- Supports a round guide rail that keeps packs in their lane. Over all stations, 480 are needed a year.
- Datum: the axis of an M8 bolt where it leaves the conveyor's outer wall.
- A spacer 16 mm in diameter and 9 mm long sits on the bolt, between wall and bracket.
- The rail is stainless, 10 mm in diameter; its axis is 4 mm out and 46 mm up. It is joined to the bracket for good.
- Pack lids overhang the rail. Their undersides pass 74 mm up and reach 9.4 mm out.
- At four of the twelve places a flat bridge leg, 40 mm wide, is clamped on the bracket's outer face by the same bolt.
- Packs lean on the rail with up to 5 N. Everything is rinsed.

The rail's outer side and the spacer's end lie in one plane, 9 mm from the wall. A flat plate therefore does the job and needs no fold. It is laser-cut from 3 mm stainless 304, the rail's own kind of metal, and the rail is welded to its face.

The plate is 30 mm wide and 62 mm tall. Its top is 49 mm above the bolt: 3 mm past the rail's axis, so there is metal for a seam on both sides of the contact line, and still 25 mm under the lids.

With 5 N at 46 mm, the section through the 9 mm bolt hole sees 230 / 31.5 = 7 MPa. The flat outer face gives the bridge legs a true seat. Corners are rounded to 2 mm, and the plate is tumbled to take off the laser's edge.

The part in CadQuery (millimetres):

```python
"""Rail bracket.

The origin is on the bolt's axis at the spacer's end, 9 mm out from the wall; y runs up and z away from the wall.
"""

import cadquery as cq

CLEAR = {3: 3.4, 4: 4.5, 5: 5.5, 6: 6.6, 8: 9, 10: 11, 12: 13}
RAIL_BOLT_Z = 862
RAIL_BRACKET_W, RAIL_BRACKET_T, RAIL_BRACKET_Z = 30, 3, (849, 911)

bracket = (
    cq.Workplane("XY")
    .center(0, sum(RAIL_BRACKET_Z) / 2 - RAIL_BOLT_Z)
    .rect(RAIL_BRACKET_W, RAIL_BRACKET_Z[1] - RAIL_BRACKET_Z[0])
    .extrude(RAIL_BRACKET_T)
    .edges("|Z")
    .fillet(2)
    .cut(cq.Workplane("XY").circle(CLEAR[8] / 2).extrude(RAIL_BRACKET_T))
)

result = bracket
```
